A toy wagon's footstep hangs on upright bars beside the deck, and this piece holds one bar. Take as datum the axis of the deck stud it presses onto (4.82 mm across, 1.7 mm high, perhaps with a 0.5 mm moulding stub), at the deck's top face. The deck ends at y = 3.9 and the 3.2 mm bar stands at y = 8. The bar is free between a collar that ends at z = 0 and a head that starts at z = 2.2. Other plates stand at y = -4.1 and, on two of a wagon's four pieces, at x = 4.1; on the other two at x = -4.1. The load bed's studs start at z = 3.2, and this piece should add one. It carries half of a 1.6 g step, and a child snaps the bar in and out from the outer side, many times. There are four to a wagon, 800,000 a year.

The weight is nothing; the repeated snapping decides the shape. A one-stud ABS plate, 7.8 mm square and 3.2 mm high, carries a C-shaped clip on its outer side. The clip is 2 mm high, so it has 0.2 mm of play between collar and head.

The bore is 3.12 mm, slightly under the bar, so the jaws squeeze it. The mouth is 2.9 mm wide, with a flared lead-in, and must open 0.3 mm to let the bar pass. Stiff jaws would whiten or crack, so a 1.6 mm slit runs back through the 3.6 mm neck almost to the plate. Each jaw then bends on its own limb, 1 mm wide. I estimate 1.1 % strain, close under the 1.2 % from which ABS springs back, so this needs a cycling test.

Bore, slit and mouth all run upright, so the tool pulls straight. The gate is on the stud, and a recess inside clears a stub on the deck's stud.

The model, in CadQuery:

```python
"""Clip plate. Two springy jaws, one pitch out along +y, snap round an upright system bar."""

from math import radians, sqrt, tan
import cadquery as cq

PITCH, PLATE_H, GAP = 8, 3.2, 0.2
SOCKET, ROOF = 4.8, 1.2  # room for a stud between the plate's walls, and the thickness over it
STUD_GRIP = 0.02  # on the diameter: about 2 N a stud, so that a child can pry the pieces apart
STUD_D, STUD_H = SOCKET + STUD_GRIP, 1.7
GATE_STUB = 0.5  # the most that a gate's stub stands proud
RECESS_D, RECESS_Z = 2.6, STUD_H + GATE_STUB  # in the roof over each stud's place, so that a plate seats on a gated stud
BAR_D = 3.2
BAR_GRIP = 0.08
DRAFT = 0.5
WALL = 1.3
EASE, ROUND, LAND = 0.2, 0.3, 0.5  # radii of the stud's top edge, the socket's roof and the jaws' tips
CLIP_D, CLIP_NECK = 6.4, 3.6
CLIP_H, CLIP_MOUTH, CLIP_SLIT, CLIP_FLARE = 2, 2.9, 1.6, 30  # the bar strains the jaws 1.1 % as it passes


def mirrored(half):
    """A whole outline from its right half."""
    return [*half, *[(-x, y) for x, y in reversed(half)]]


def plate():
    """A system plate: a stud above, and below a rim that grips the stud of the next."""
    stud = (
        cq.Workplane("XY", origin=(0, 0, PLATE_H))
        .circle(STUD_D / 2)
        .extrude(STUD_H)
        .faces(">Z")
        .edges()
        .fillet(EASE)
    )
    # underside
    pocket = (
        cq.Workplane("XY")
        .rect(SOCKET, SOCKET)
        .extrude(PLATE_H - ROOF)
        .faces(">Z")
        .edges()
        .fillet(ROUND)
    )
    recess = cq.Workplane("XY").circle(RECESS_D / 2).extrude(RECESS_Z)  # room for a gate's stub
    return (
        cq.Workplane("XY")
        .rect(PITCH - GAP, PITCH - GAP)
        .extrude(PLATE_H, taper=DRAFT)
        .cut(pocket)
        .cut(recess)
        .union(stud)
    )


def clip():
    """The jaws and the neck that joins them to the plate."""
    root_y = (SOCKET + WALL) / 2
    neck_y = PITCH - sqrt((CLIP_D / 2) ** 2 - (CLIP_NECK / 2) ** 2)
    jaws = (
        cq.Workplane("XY")
        .moveTo(-CLIP_NECK / 2, root_y)
        .lineTo(CLIP_NECK / 2, root_y)
        .lineTo(CLIP_NECK / 2, neck_y)
        .threePointArc((0, PITCH + CLIP_D / 2), (-CLIP_NECK / 2, neck_y))
        .close()
        .extrude(CLIP_H, taper=DRAFT)
    )
    at_bar = cq.Workplane("XY", origin=(0, PITCH, 0))
    bore = at_bar.circle((BAR_D - BAR_GRIP) / 2).extrude(CLIP_H)
    slit = at_bar.slot2D(PITCH, CLIP_SLIT, 90).extrude(CLIP_H)
    mouth = at_bar.polyline(
        mirrored([
            (CLIP_MOUTH / 2, 0),
            (CLIP_MOUTH / 2, BAR_D / 2),
            (CLIP_MOUTH / 2 + BAR_D * tan(radians(CLIP_FLARE)), BAR_D / 2 + BAR_D),  # lead-in
        ])
    ).close().extrude(CLIP_H)
    return jaws.cut(bore).cut(slit).cut(mouth).edges(">Y").fillet(LAND)


result = plate().union(clip())
```
